- Core of a hand-wound reel that stores 20 m of pressure hose.
- Hose: 18 mm outside, least bend radius 65 mm. Its inner end leaves through one of the flanges.
- Flanges: one at each end, flat out to 78 mm radius, then flaring outward by 50 mm up to 166 mm radius.
- Three M6 tie rods, parallel to the axis at 58.5 mm radius, pull the flanges together.
- No more than 180 mm is free between the flanges' flat faces.
- Users tug the hose with up to 200 N.
- Outdoors and often wet.
- Yearly need: 200.

The hose sets the diameter. At 130 mm the first layer bends at exactly 65 mm on its inside, and anything smaller would break the hose's limit.

A length of 160 mm takes eight turns in that layer, about 3.7 m. The flaring flanges make each further layer wider, so 20 m lies in four layers and reaches about 65 + 4 × 18 = 137 mm radius, well inside the flanges.

The drum is a plain piece of mild steel tube, sawn square and powder coated. The 2.5 mm wall leaves a 125 mm bore, which clears the tie rods by 1 mm, so the rods also keep the tube central and it needs no spigots or welds. Four layers wound at 200 N press on it with about 4 × 200 / (65 × 18) = 0.7 MPa, or 18 MPa round the wall. With the hose leaving through a flange, the tube needs no hole.

The part in CadQuery (millimetres):

```python
"""Drum."""

import cadquery as cq

DRUM_D = 130
DRUM_WALL = 2.5
DRUM_HALF = 80

bore_d = DRUM_D - 2 * DRUM_WALL
length = 2 * DRUM_HALF

result = cq.Workplane("XY").circle(DRUM_D / 2).circle(bore_d / 2).extrude(length)
```
